- Top or bottom member of a small upright frame in a glare screen.
- Datum: the frame's lower outside corner. The frame measures 198 × 794 outside; the next panels stand 1 to 2 away, so nothing may project.
- Uprights: 40 mm square, 794 long overall, joined to this member at the corners. Each has a 4 mm vent hole halfway up its outer side.
- A 2 mm sheet fills the inside, 118 × 714.
- The lower member stands on a foot strip, 198 × 120.
- A person may push with 300 N, 410 above the frame's foot.
- Indoors, with spatter and grinding dust, which should be kept out of the members.
- Two in each of two frames: 400 a year.

The frame must be closed at its corners, or dust gets in. Square tube sawn at 45 degrees at both ends does that with one weld a corner and no end caps. The long side is 198 mm, the short one 118, which is the sheet's width.

The tube is 40 × 40 mm, to meet the uprights face to face. A push gives 300 × 0.41 = 123 N m at the foot, half at each upright. In the lower rail that is a twist of 61 N m: 61,000 / (2 × 37² × 3) = 7 MPa with a 3 mm wall. Strength is no issue; the wall gives the corner welds enough metal and stands up to knocks.

S235 welds to sheet and strip without preparation. The rail has no holes: the air leaves by the uprights' vents as the corners are welded. Left open, the vents would let dust in, so each must be filled flush with sealant once the frame is painted.

CAD program (CadQuery, mm):

```python
"""Narrow rail, drawn as the upper member lies; the lower one is turned over.

The origin is the tube's middle: 99 along and 774 up from the frame's lower outside corner, or 20 up for the lower member.
"""

import cadquery as cq

TUBE = 40
TUBE_WALL = 3
TUBE_R = 4
NARROW_PANEL = 198


def mitred_tube(length):
    """Along x, its long side on +z."""
    stock = 2 * length
    inside = TUBE - 2 * TUBE_WALL
    bore = cq.Workplane("XY").box(stock, inside, inside).edges("|X").fillet(TUBE_R - TUBE_WALL)
    tube = cq.Workplane("XY").box(stock, TUBE, TUBE).edges("|X").fillet(TUBE_R).cut(bore)

    # 45 degree mitres, drawn past the tube above and below
    middle = (length - TUBE) / 2
    top, bottom = middle + TUBE, middle - TUBE
    mitres = (
        cq.Workplane("XZ")
        .polyline([(-bottom, -TUBE), (bottom, -TUBE), (top, TUBE), (-top, TUBE)])
        .close()
        .extrude(TUBE, both=True)
    )
    return tube.intersect(mitres)


result = mitred_tube(NARROW_PANEL)
```
